- Job: stop water from slipping past a pool cleaner's filter basket where the basket stands over the suction mouth.
- Datum: centre of the mouth, on the hull floor's inner face.
- A collar round the mouth stands up from the floor, 174.4 × 26.4 mm outside with 10 mm corners.
- The basket's flat underside comes to rest 5.5 mm above the floor. Its own opening is 176 × 28 mm.
- The basket is lifted out and put back at every emptying; the seal stays on the floor.
- The closed lid can spare about 12 N to press the basket down.
- Floor ribs end 27 mm ahead of the centre. Bosses of 6.6 mm diameter stand 27 mm behind it.
- Chlorinated water with fine sand.
- 50,000 a year.

With only 12 N to close a joint more than 400 mm long, the seal has to be very soft. I use open-cell foam, die-cut as a flat ring and bonded to the floor.

The opening is 174.6 × 26.6 mm, so the ring drops over the collar with 0.1 mm to spare on each side. The ring is 8 mm wide. It reaches 21.3 mm from the centre and clears the bosses, whose near edges are at 23.7 mm.

It is 8 mm thick when free and is squeezed to 5.5 mm, or by 31%. About 3,000 mm² touches the basket, so 10 N means a foam that yields at 3.3 kPa. Open cells seep a little, which matters less here than a basket that won't seat.

The part in CadQuery (millimetres):

```python
"""Inlet seal. Soft open-cell foam, drawn free: the basket squeezes it from 8 to 5.5, with 10 N that the lid's latch holds."""

import cadquery as cq

INLET_SIZE = (170, 22)
INLET_SEAL = (INLET_SIZE[0] + 4.6, INLET_SIZE[1] + 4.6, 10.3, 8, 8)  # opening, its radius, width and free thickness

length, width, radius, wide, thick = INLET_SEAL
opening = (
    cq.Workplane("XY")
    .rect(length, width)
    .extrude(thick)
    .edges("|Z")
    .fillet(radius)
)
seal = (
    cq.Workplane("XY")
    .rect(length + 2 * wide, width + 2 * wide)
    .extrude(thick)
    .edges("|Z")
    .fillet(radius + wide)
    .cut(opening)
)

result = seal
```
